When the robot docks, a sprung contact presses on a metal face in its rear panel and charges it with 4 A. Please design that face.

Measure x from the middle of the panel's opening and depth from the panel's outer surface. The opening is 54 mm long and 16 mm high. Behind it, two bosses at x ±33 offer seats at depth 10, with pilot holes for 2.9 mm self-tapping screws. The metal must come flush with the panel. The dock presses anywhere near the middle with up to 20 N, many times a day. The lead ends in a push-on receptacle for a 6.3 × 0.8 mm tab and comes from one side. A second contact of opposite polarity lies 22 mm above. Each robot has two, so 6,000 a year.

The piece must conduct, spring back and take a push-on terminal, so one strip of 0.8 mm phosphor bronze does all three. That is the thickness of the tab, which is simply the strip's end cut down to 6.3 mm. Nickel plating keeps the contact face from tarnishing.

The strip is bent to a bridge: two feet on the bosses, two legs, and a top 10 mm higher that ends flush with the panel. It is 14 mm wide, which leaves 1 mm above and below in the opening and 8 mm to the other contact.

With 20 N in the middle of a 50 mm span, taken as simply supported, it bends at 167 MPa and gives about 0.8 mm. Hard bronze springs back from that.

The blank is laser-cut, and a multi-slide forms the four close bends with a 1.6 mm inner radius.

CAD program (CadQuery, mm):

```python
"""Charging strip. A bridge, flush with the panel, on which the dock's sprung contact presses. y = 0 is its seat, at depth 10; -y points out of the panel."""

import cadquery as cq

CONTACT_L = 50
CONTACT_W = 14
CONTACT_T = 0.8
CONTACT_SEAT, CONTACT_SCREWS, CONTACT_TAIL, TAB_W = 10, (-33, 33), 50, 6.3  # DIN 46244 tab 6.3 x 0.8

SIDES = (-1, 1)

half = CONTACT_L / 2
end = CONTACT_SCREWS[0] - 6
inner, outer = 2 * CONTACT_T, 3 * CONTACT_T  # bend radii
near, far = half - CONTACT_T / 2, half + CONTACT_T / 2  # the two faces of each leg
foot, crown = far + inner, near - inner  # where the bends run out into the flanges and the bridge
shoulder = -CONTACT_SEAT + outer

# The section of the folded sheet
strip = (
    cq.Workplane("XY")
    .moveTo(CONTACT_TAIL, CONTACT_T)
    .lineTo(foot, CONTACT_T)
    .tangentArcPoint((near, -inner), relative=False)
    .lineTo(near, shoulder)
    .tangentArcPoint((crown, -CONTACT_SEAT + CONTACT_T), relative=False)
    .lineTo(-crown, -CONTACT_SEAT + CONTACT_T)
    .tangentArcPoint((-near, shoulder), relative=False)
    .lineTo(-near, -inner)
    .tangentArcPoint((-foot, CONTACT_T), relative=False)
    .lineTo(end, CONTACT_T)
    .lineTo(end, 0)
    .lineTo(-foot, 0)
    .tangentArcPoint((-far, -inner), relative=False)
    .lineTo(-far, shoulder)
    .tangentArcPoint((-crown, -CONTACT_SEAT), relative=False)
    .lineTo(crown, -CONTACT_SEAT)
    .tangentArcPoint((far, shoulder), relative=False)
    .lineTo(far, -inner)
    .tangentArcPoint((foot, 0), relative=False)
    .lineTo(CONTACT_TAIL, 0)
    .close()
    .extrude(CONTACT_W / 2, both=True)
)

# The tail narrows to the tab
notches = (
    cq.Workplane("XZ", origin=(0, CONTACT_T, 0))
    .pushPoints([(CONTACT_TAIL, side * (TAB_W + CONTACT_W) / 2) for side in SIDES])
    .rect(18, CONTACT_W)
    .extrude(CONTACT_T)
    .edges("|Y")
    .fillet(0.5)
)

# Screw holes
holes = (
    cq.Workplane("XZ", origin=(0, CONTACT_T, 0))
    .pushPoints([(x, 0) for x in CONTACT_SCREWS])
    .circle(3.2 / 2)
    .extrude(CONTACT_T)
)

result = strip.cut(notches).cut(holes)
```
